- Clamps a touch screen into a sloping housing face from behind and carries the processor board.
- Datum: centre of the screen on the housing's outer face; x right, y up the slope, z outward. The face is tilted 19° from horizontal.
- Screen: 165 x 100 mm, 260 g, back at z = -17. Its cable socket projects 6 mm from the back at (-40, 0). The screen must be held against a foam ring.
- Housing bosses: for 2.9 mm screws driven vertically from below, at (±60, -65.5, -14.1) and (±60, 65.5, -19.9). Their end faces are horizontal. Another vertical boss, 8.6 mm thick, passes at (0, -66).
- Processor board: upper face at z = -25, holes at x = 29 and 107, y = -25 and 19.
- USB socket on that board: at the right edge, centred at y = -8, reaching up to z = -17.
- Touches of about 1 N.
- 2,000 a year.

The screen slopes but the housing's bosses are vertical, so the bracket needs faces at two angles. Two 19 degree bends give it a sloping middle, which lies flat on the screen's back, and a horizontal tab at each end that seats squarely on the bosses.

It is laser cut and bent from 1.5 mm galvanised steel. The sloping part is 114 mm long, so both bends lie 7 mm clear of the 100 mm screen.

The main width is 140 mm, enough for the bosses at x = ±60. The processor board sits further right, so a wing reaches out to x = 113 for its outer standoffs. All four are pressed into 4.2 mm holes, because the screen and the housing cover the other face.

Three cut-outs clear the neighbours: a 30 mm square for the screen's plug, a notch in the wing where the USB socket reaches the height of the sheet, and a round bite in the lower tab for the housing's middle boss.

CAD program (build123d, mm):

```python
"""Screen bracket, drawn where it sits in the machine: z is vertical, and the brief's datum is the plane SLOPE."""

from build123d import *

X = Vector(1, 0, 0)
Z = Vector(0, 0, 1)
SIDES = (-1, 1)
CUT = Mode.SUBTRACT
LIGHT = 1.5
M3_CLEAR = 3.4
STANDOFF = 8
CLINCH_HOLE = 4.2
BOARD = 1.6
SLOPE = Plane((0, -126, 172.7), X, Z.rotate(Axis.X, 19))  # the screen's face
DISPLAY, DISPLAY_SEAT, DISPLAY_SOCKET = (165, 100, 12), 5, (-40, 0)
BRACKET_TOP, BRACKET_TAB = -DISPLAY_SEAT - DISPLAY[2], 57
PROCESSOR_AT = (74, -3, BRACKET_TOP - STANDOFF - BOARD)
PROCESSOR_HOLES = [(x, y) for x in (-45, 33) for y in (-22, 22)]
PORT_AT = (-8, -21.5)
BRACKET_ENDS = [SLOPE.from_local_coords((0, s * BRACKET_TAB, BRACKET_TOP)) for s in SIDES]
SCREEN_SCREWS = [(x, end.Y + s * 9, end.Z) for x in (-60, 60) for s, end in zip(SIDES, BRACKET_ENDS)]


def across(profile, x0=-160, x1=160):
    """A side view, drawn in y and z, from x0 to x1."""
    with BuildPart() as bar:
        with BuildSketch(Plane.YZ.offset(x0)):
            add(profile)
        extrude(amount=x1 - x0, dir=X)
    return bar.part


def outline(*corners):
    """A polygon; a third number rounds that corner."""
    turn = sum(a[0] * b[1] - a[1] * b[0] for a, b in zip(corners, corners[1:] + corners[:1]))
    with BuildSketch() as shape:
        Polygon(*[c[:2] for c in (corners if turn > 0 else corners[::-1])], align=None)
        for x, y, radius in (c for c in corners if len(c) > 2):
            fillet(shape.vertices().sort_by_distance((x, y))[0], radius)
    return shape.sketch


def bent(t, *corners):
    """The section of a bent sheet, which lies to the left of the line through the corners."""
    line = [Vector(c) for c in corners]
    normals = [Z.cross(b - a).normalized() for a, b in zip(line, line[1:])]
    near, far = [], []
    for point, a, b in zip(line, normals[:1] + normals, normals + normals[-1:]):
        other, turn = point + (a + b) * (t / (1 + a.dot(b))), a.cross(b).Z
        radii = [(), ()] if abs(turn) < 1e-9 else [(2 * t,), (t,)] if turn > 0 else [(t,), (2 * t,)]
        near.append((point.X, point.Y, *radii[0]))
        far.append((other.X, other.Y, *radii[1]))
    return outline(*near, *far[::-1])


(_, y0, z0), (_, y1, z1) = BRACKET_ENDS
with BuildPart() as bracket:
    add(across(bent(LIGHT, (y1 + 14, z1), (y1, z1), (y0, z0), (y0 - 14, z0)), -70, 70))
    with BuildSketch(SLOPE.offset(BRACKET_TOP)):
        add(outline((70, -36), (113, -36, 4), (113, 30, 4), (70, 30)))
        with Locations((113, PORT_AT[0])):
            RectangleRounded(16, 22, 3, mode=CUT)  # clears the USB socket
    extrude(amount=-LIGHT)
    with BuildSketch(SLOPE.offset(BRACKET_TOP)):
        with Locations(*[(PROCESSOR_AT[0] + x, PROCESSOR_AT[1] + y) for x, y in PROCESSOR_HOLES]):
            Circle(CLINCH_HOLE / 2)
        with Locations(DISPLAY_SOCKET):
            RectangleRounded(30, 30, 3)
    extrude(amount=-LIGHT, mode=CUT)
    with Locations(*SCREEN_SCREWS):
        Hole(M3_CLEAR / 2)
    with Locations((0, y0 - 14)):
        Cylinder(10.5, 400, mode=CUT)  # clears the middle boss

result = bracket.part
```
